Four upright posts join the base, walls and lid of a wooden table coffee grinder. This one is at the right front. Datum: the post's axis, with height measured from its foot.

What it meets:
- Base and lid, 70 mm apart, each 10 mm thick and held by a 3.5 × 30 mm wood screw on the axis.
- A full-height side wall running back, and a front wall running left whose lower edge must sit 37 mm up, over the drawer. Both are 4 mm thick with 0.4 mm sheet metal on the outside. Their inner faces lie 0.7 mm inward of the axis and their ends stop 5.3 mm from it.
- The drawer's side, which slides past 8.4 mm to the left of the axis.

The walls are glued in and must set the post square. The post takes its share of a 200 N push on the lid. It is seen from outside. 20,000 a year.

Beech dowel, 16 mm across, with upright grain so that its length stays steady. The 8 mm radius leaves the drawer 0.4 mm.

Two grooves hold the walls. Each is 4.7 mm wide, for 4.4 mm of wall and sheet plus 0.3 mm for glue and fit, and its floor is 5 mm from the axis, 0.3 mm beyond the wall's end. The rear-facing groove runs full length. The left-facing one stops 37 mm up, so the front wall stands on its end and can't slip down while the glue sets. Small 2 mm reliefs in the stopped corners let the square wall seat fully.

Each end has a 2.5 mm pilot, 23 mm deep, for the 20 mm of screw that enters. At least 3.7 mm of wood stays between pilot and groove. The post is sawn, grooved and drilled, then stained and lacquered with strips in the grooves, because glue needs bare wood.

CAD program (OpenSCAD, mm):

```openscad
// Right front post, a quarter turn from its place in the mill: -X of the mirrored result is the rear, -Y the left.

$fn = 96;

POST_D = 16;
POST_H = 70;
GROOVE_OUT = 4; // outer flank, outward from the post's centre
GROOVE_FLOOR = 5; // from the post's centre
WALL_T = 4;
PANEL_T = 0.4;
GLUE_GAP = 0.3;
GROOVE_W = WALL_T + PANEL_T + GLUE_GAP;
PILOT_D = 2.5;
PILOT_DEPTH = 23;
DRAWER_H = 36.5;
HEADROOM = 0.5; // between the drawer and the front wall
FRONT_WALL_Z = DRAWER_H + HEADROOM; // above the base
CORNER_RELIEF_D = 2; // lets the front wall sit square at the ends of its grooves
EPS = 0.01;

// The groove toward -X ends at the height stop.
module make_post(stop = 0) {
    groove_in = GROOVE_OUT - GROOVE_W;
    difference() {
        cylinder(d = POST_D, h = POST_H);

        translate([groove_in, -GROOVE_FLOOR - POST_D, -EPS])
            cube([GROOVE_W, POST_D, POST_H + 2 * EPS]);

        translate([-GROOVE_FLOOR - POST_D, groove_in, stop > 0 ? stop : -EPS])
            cube([POST_D, GROOVE_W, POST_H + 2 * EPS]);

        if (stop > 0) {
            inset = CORNER_RELIEF_D / 3;
            for (y = [GROOVE_OUT - inset, groove_in + inset])
                translate([-GROOVE_FLOOR, y, stop + inset])
                    rotate([0, -90, 0])
                        cylinder(d = CORNER_RELIEF_D, h = POST_D);
        }

        for (z = [-EPS, POST_H - PILOT_DEPTH])
            translate([0, 0, z])
                cylinder(d = PILOT_D, h = PILOT_DEPTH + EPS);
    }
}

module make_left_front_post() {
    make_post(FRONT_WALL_Z);
}

mirror([1, -1, 0]) make_left_front_post();
```
